- Inside a robot's base, a cable bundle 28 mm thick runs from a rear connector plate toward the middle, where it turns upward. It needs a fixed point just before that turn.
- Datum: the centre of the upright connector plate. Two M5 threads, 28 mm apart, lie 44 mm below it.
- The bundle's clip takes one M6 screw and nut, 235 mm inward from the plate and 12 mm to one side of the centre line. The clip lies on top of its support.
- A power socket fills the space down to 24 mm below the centre.
- The part goes in with the plate, through an opening 224 mm wide whose lower edge is 78 mm below the centre.
- Pull at the clip: up to 100 N downward.
- Dry, indoors. 60 a year.

The clip point hangs far from the only wall that can carry it, so the part is a long arm with a short foot: one strip of 4 mm S235, laser cut and bent once.

The 40 mm foot takes both M5 screws and ends 28 mm below the plate's centre, clear of the socket. The arm's underside lies 68 mm below the centre, 10 mm above the edge of the opening, so bracket, clip and bundle pass in with the plate.

The arm is 250 mm long, 15 mm past the clip's hole, and 50 mm wide. A 100 N pull bends it near the foot with 100 x 231 / 133 = 173 MPa. In 3 mm sheet that would be about 310 MPa, beyond S235.

The inside radius is 6 mm, one and a half times the thickness. The clip's hole is 6.6 mm, for a screw with a nut below, as 4 mm is thin for an M6 thread. Paint protects it.

The model, in build123d:

```python
"""Harness bracket. The origin is its outer corner, on the plate's inner face and 68 mm below the plate's centre; y runs up the plate and z inward."""

import math
from collections import namedtuple
from build123d import *

def plane_x(x, y=0, z=0, way=1):
    return Plane((x, y, z), (0, 1, 0), (way, 0, 0))


def plane_y(y, x=0, z=0, way=1):
    return Plane((x, y, z), (1, 0, 0), (0, way, 0))


def plane_z(z, x=0, y=0, way=1):
    return Plane((x, y, z), (1, 0, 0), (0, 0, way))


Holes = namedtuple("Holes", "on spots d depth thread sink reamed", defaults=(0, None, False))  # thread: tapped length; sink: counterbore (d, depth); reamed: the hole, or the counterbore over a thread, is H7
Facing = namedtuple("Facing", "on d opening long", defaults=(0, 0))  # a faced ring, drawn out along -x by long
Pad = namedtuple("Pad", "on side opening corner")  # a faced square
Bore = namedtuple("Bore", "on d depth floor", defaults=(0,))  # floor: the diameter to which its floor is cut; 0 if it has none
STOCK = 4
LEAD = 1
PITCH = {3: 0.5, 4: 0.7, 5: 0.8, 6: 1, 8: 1.25, 10: 1.5, 12: 1.75, 16: 2, 20: 2.5}
CLEAR = {3: 3.4, 4: 4.5, 5: 5.5, 6: 6.6, 8: 9, 10: 11, 12: 13.5, 16: 17.5, 20: 22}
BRACKET_SPOTS, BRACKET_REACH = [(-14, 44), (14, 44)], 235


def outline(points, on=Plane.XY):
    """A sketch through (x, y, corner): a positive corner is a chamfer, a negative one a radius."""
    ends = []
    for before, here, after in zip(points[-1:] + points[:-1], points, points[1:] + points[:1]):
        p, size = Vector(here[:2]), here[2] if len(here) > 2 else 0
        a, b = ((Vector(q[:2]) - p).normalized() for q in (before, after))
        half = math.radians(a.get_angle(b)) / 2
        leg = size if size >= 0 else -size / math.tan(half)
        ends.append((p + a * leg, p + (a + b).normalized() * (size - size / math.sin(half)) if size < 0 else None, p + b * leg))
    with BuildSketch(on) as sketch:
        with BuildLine():
            for (start, crown, end), following in zip(ends, ends[1:] + ends[:1]):
                if crown is not None:
                    ThreePointArc(start, crown, end)
                elif start != end:
                    Line(start, end)
                Line(end, following[0])
        make_face()
    return sketch.sketch


def turned(profile, on=Plane.XY, mode=Mode.ADD):
    half = outline([(d / 2, *rest) for d, *rest in profile], Plane(on.origin, on.x_dir, -on.y_dir))
    revolve(half, Axis(on.origin, on.z_dir), mode=mode)


def disc(d, z0, z1, bore=0, on=Plane.XY, mode=Mode.ADD):
    turned([(bore, z0), (d, z0), (d, z1), (bore, z1)], on, mode)


def oblong(x0, x1, y0, y1, corner=0):
    return [(x0, y0, corner), (x1, y0, corner), (x1, y1, corner), (x0, y1, corner)]


def prism(points, on, height, taper=0, mode=Mode.ADD):
    extrude(outline(points, on), abs(height), dir=on.z_dir * math.copysign(1, height), taper=taper, mode=mode)


def stadium(d, long, on):
    """A circle at the origin, drawn out along -x."""
    with BuildSketch(on) as sketch:
        with Locations((-long / 2, 0)):
            SlotCenterToCenter(long, d)
    return sketch.sketch


def drill_size(holes):
    return round(holes.d - PITCH[holes.d] + 0.001, 1) if holes.thread else holes.d - 0.3 if holes.reamed else holes.d


def cutter(cut):
    """The metal that a machined feature takes away, about its own origin."""
    with BuildPart() as tool:
        if isinstance(cut, Pad):
            prism(oblong(-cut.side / 2, cut.side / 2, -cut.side / 2, cut.side / 2, -cut.corner), Plane.XY, 2 * STOCK)
        elif isinstance(cut, Facing) and cut.long:
            extrude(stadium(cut.d, cut.long, Plane.XY), 2 * STOCK)
        elif isinstance(cut, Facing):
            disc(cut.d, 0, 2 * STOCK)
        elif isinstance(cut, Bore):
            turned([(0, -cut.depth), (cut.d, -cut.depth), (cut.d, -LEAD), (cut.d + 2 * LEAD + 1, 0.5), (0, 0.5)])
        else:
            core, (wide, deep) = drill_size(cut), cut.sink or (cut.d, 0)
            steps = [(cut.d, -cut.thread), (core, -cut.thread)] if cut.thread else [(cut.d, -cut.depth)] * cut.reamed
            mouth = [(0, 3), (wide, 3), (wide, -deep)] if cut.sink else [(0, 1), (wide, 1)]
            hole = [(cut.d, -deep)] * bool(cut.sink) + steps + [(core, -cut.depth), (0, -cut.depth - (0.3 if cut.reamed else 0.18) * core)] if cut.depth else [(0, -deep)]
            turned(mouth + hole)
    return tool.part


def machine(*cuts):
    for cut in cuts:
        tool = cutter(cut)
        add([cut.on.location * Pos(*spot) * tool for spot in getattr(cut, "spots", [(0, 0)])], mode=Mode.SUBTRACT)


Angle = namedtuple("Angle", "width t foot leg foot_holes leg_holes")  # the foot runs along +y and the leg along +z from the outer corner
HARNESS_BRACKET = Angle(50, 4, 40, BRACKET_REACH + 15, (CLEAR[5], [(x, 24) for x, _ in BRACKET_SPOTS]), (CLEAR[6], [(12, BRACKET_REACH)]))


def bent_section(t, foot, leg):
    inside = 1.5 * t
    return [(0, 0, -inside - t), (foot, 0), (foot, t), (t, t, -inside), (t, leg), (0, leg)]


angle = HARNESS_BRACKET

with BuildPart() as piece:
    prism(bent_section(angle.t, angle.foot, angle.leg), plane_x(-angle.width / 2), angle.width)
    machine(Holes(plane_z(angle.t), angle.foot_holes[1], angle.foot_holes[0], angle.t + 1))
    machine(Holes(plane_y(0, way=-1), angle.leg_holes[1], angle.leg_holes[0], angle.t + 1))

result = piece.part
```
